Front window of a toy drone's headlamp. It must let white light out, look bright at the edge and survive a bump into a wall.
- Seat: a flat land, 11.4 mm across, round an 8.5 mm hole that is 1.3 mm deep. Take the land as datum.
- Lamp: 3 mm across with a domed tip, on the same axis. The tip ends 0.44 mm behind the land, inside the hole.
- The surrounding rim stands 2.2 mm ahead of the land; stay behind it.
- It is fixed for life, from the front, and no glue may show in the beam.
- 100,000 a year, for use from 5 to 35 °C.

Clear PC takes a knock that would crack acrylic, and a polished mould gives the optical faces without further work.

An 11 mm flange rests on the land with 0.2 mm to spare round it. Behind it an 8.3 mm spigot, 1.2 mm long, centres the lens in the hole and gives the cement a wall to hold, out of the beam. The lamp's tip reaches into the spigot's depth, so a solid spigot would hit it. I make it a ring with a 1 mm wall and hollow the back of the window by another 0.3 mm.

The front is a shallow dome, 8.4 mm across and 0.6 mm high, with a raised rounded ring outside it that catches the light. The highest point is 1.6 mm above the land, 0.6 mm behind the rim, so a flat wall touches the rim first.

The part in OpenSCAD (millimetres):

```openscad
// Lens.

$fn = 96;

FIT = 0.2;
LENS_D = 11;
LENS_T = 1;
LENS_DOME_D = 8.4;
LENS_DOME = 0.6;
LENS_SPIGOT_D = 8.5;
LENS_SPIGOT_L = 1.2;
LEAD_IN = 0.3;

// Centre of the circle through three points
function arc_centre(a, b, c) =
    let (u = b - a, v = c - a)
    a + [v.y * (u * u) - u.y * (v * v), u.x * (v * v) - v.x * (u * u)] / (2 * cross(u, v));

// Points of an arc, without its start point
function arc(centre, r, from, to, n = 24) =
    [for (i = [1:n]) let (a = from + (to - from) * i / n) centre + r * [cos(a), sin(a)]];

// Radius of a spherical cap from its base radius and height
function cap_r(base_r, h) = (base_r * base_r + h * h) / (2 * h);

module lens() {
    spigot_r = (LENS_SPIGOT_D - FIT) / 2;
    dome_r = LENS_DOME_D / 2;
    inner_r = spigot_r - LENS_T;

    rim_start = [LENS_D / 2, LENS_T - 0.2];
    rim_end = [dome_r, LENS_T];
    rim_c = arc_centre(rim_start, [(LENS_D / 2 + dome_r) / 2, LENS_T + 0.25], rim_end);
    rim_from = rim_start - rim_c;
    rim_to = rim_end - rim_c;

    outer_R = cap_r(dome_r, LENS_DOME);
    inner_R = cap_r(inner_r, LENS_DOME / 2);

    rotate_extrude()
        polygon(concat(
            [
                [inner_r, -LENS_SPIGOT_L],
                [spigot_r - LEAD_IN, -LENS_SPIGOT_L],
                [spigot_r, LEAD_IN - LENS_SPIGOT_L],
                [spigot_r, 0],
                [LENS_D / 2, 0],
                rim_start
            ],
            arc(rim_c, norm(rim_from), atan2(rim_from.y, rim_from.x), atan2(rim_to.y, rim_to.x)),  // the bright rim
            arc([0, LENS_T + LENS_DOME - outer_R], outer_R, acos(dome_r / outer_R), 90),
            [[0, LENS_DOME / 2]],
            arc([0, LENS_DOME / 2 - inner_R], inner_R, 90, acos(inner_r / inner_R))
        ));
}

lens();
```
